This cross shaft raises a crawler's camera: a clutch hub in the middle drives it, and an arm on each end is turned by it. 80 a year.

Distances are from the middle plane, both sides alike unless given. Clutch hub and stop lever fill -22 to 21 mm; both have 17 mm bores with 5 mm keyways, which face a flat of the arms' square holes. Bearings of 15 × 24 × 5 sit against hull shoulders at 24.5. Lip seals for 15 mm stand from 32 to 39. The arms begin at 40, with a 10 mm square hole from 42 to 58. An M5 screw and a washer hold each arm.

The shaft is slid in from one side through 22 mm holes, with hub and lever already in place; bearings and seals follow from outside. The clutch passes 30 N m, and in a jam one arm may take it all. Outside the seals is gritty water.

Everything goes on from the ends, so the shaft gets smaller outward: 16.97 mm in the middle, 15.01 at the bearings, 14.97 at the seals, then the squares. The step at 24.2 mm stays 0.3 mm clear of each bearing, and a circlip in the groove at 29.5 bears on it from outside. The clip is 1 mm thick and its groove 1.1 mm wide, so the shaft has 0.1 mm of end play each way.

The seals have to pass the squares. A 10 mm square is 14.1 mm across its corners, so these are turned down to 13.5, and a 2 mm long cone lifts the lip to its track. Grit wears seal tracks, so I use stainless 420, induction hardened between the squares and ground. The bearings go on over these tracks; at the 15.01 mm of the seats they would have to be pressed along them, and could score them. So from the circlip grooves outward the tracks are 14.97 mm, 0.03 mm under the bearings' nominal bore; a seal for 15 mm still takes that.

With 30 N m in one 10 mm square the shear stress is 30 / (0.208 × 0.01³), about 145 MPa, and slightly more over the M5 thread. Both ends are tapped 13 mm deep. They stop at 57.8, 0.2 mm short of the arm's outer seat, so the washer clamps the arm and not the shaft. One 40 mm keyseat serves both hub and lever.

The part in CadQuery (millimetres):

```python
"""Lift shaft. Its seals go on over the squares' turned corners and a cone, and run on hardened, ground tracks."""

import cadquery as cq

SIDES = (-1, 1)  # right, left
PITCH = {2: 0.4, 2.5: 0.45, 3: 0.5, 4: 0.7, 5: 0.8, 6: 1, 8: 1.25, 10: 1.5, 12: 1.75}
BEARINGS = {3200: (10, 30, 14), 6000: (10, 26, 8), 6003: (17, 35, 10), 6004: (20, 42, 12), 6802: (15, 24, 5), 6804: (20, 32, 7), 6902: (15, 28, 7)}
KEY = 5
KEY_SEAT = 3
KEY_GRIP = 0.02  # a seat under its key, P9
LEAD = 0.5  # lead-in chamfer
SEAT = 0.01  # a journal over its bearing's bore, k5
SLIP = 0.03  # play of a spigot, taken off the shaft
END_PLAY = 0.3  # along a shaft or pivot, where several pieces stack
SEAL_CONE, SEAL_CONE_D = 2, 1.5  # lead-in of 20 degrees to a lip seal's track: its length, and what it takes off the diameter
CIRCLIPS = {12: (11.5, 1.1, 1), 15: (14.3, 1.1, 1), 20: (19, 1.3, 1.2)}  # DIN 471: root, groove, thickness
TOWER_X = 39
ARM_X = TOWER_X + 1
ARM_OUT = 62
WASHER_T = 4
SHAFT_D = 15
SHAFT_MID = 17
SQUARE = 10
SHAFT_SHOULDER = 24.5
CIRCLIP_X, SHAFT_MID_X, SQUARE_X = SHAFT_SHOULDER + BEARINGS[6802][2], SHAFT_SHOULDER - END_PLAY, ARM_X + SEAL_CONE
SHAFT_KEY = (-1, 40)  # middle, length


def tapped(part, face, d, depth):
    """Sinks a blind thread and its core hole in the middle of a face."""
    core = d - PITCH[d]
    return part.faces(face).workplane().cboreHole(core, d, depth, depth + 2.5 * PITCH[d])


def keyseat(d, middle, length):
    """The cutter of a key's seat, on the +x side of a shaft."""
    floor = cq.Workplane("YZ", origin=(d / 2 - KEY_SEAT, 0, middle))
    return floor.slot2D(length, KEY - KEY_GRIP, 90).extrude(KEY)


end, d, (root, groove, _) = ARM_OUT - WASHER_T - 0.2, SHAFT_D + SEAT, CIRCLIPS[SHAFT_D]
track = SHAFT_D - SLIP  # the bearings slide over the seals' tracks to their seats
mid, neck = SHAFT_MID - SLIP, SHAFT_D - SEAL_CONE_D
half = [  # (diameter, z)
    (mid, SHAFT_MID_X - 0.3),
    (mid - 2 * 0.3, SHAFT_MID_X),
    (d, SHAFT_MID_X),
    (d, CIRCLIP_X),
    (root, CIRCLIP_X),
    (root, CIRCLIP_X + groove),
    (track, CIRCLIP_X + groove),
    (track, ARM_X),
    (neck, SQUARE_X),
    (neck, end - LEAD),
    (neck - 2 * LEAD, end),
    (0, end),
]
outline = [(d / 2, -z) for d, z in reversed(half)] + [(d / 2, z) for d, z in half]

shaft = cq.Workplane("XZ").polyline(outline).close().revolve(360, (0, 0, 0), (0, 1, 0))
for s in SIDES:
    shaft = shaft.cut(
        cq.Workplane("XY", origin=(0, 0, s * SQUARE_X))
        .circle(SHAFT_MID)
        .rect(SQUARE - SLIP, SQUARE - SLIP)
        .extrude(s * (end - SQUARE_X))
    )
for face in (">Z", "<Z"):
    shaft = tapped(shaft, face, 5, 13)
shaft = shaft.cut(keyseat(SHAFT_MID, *SHAFT_KEY))

result = shaft
```
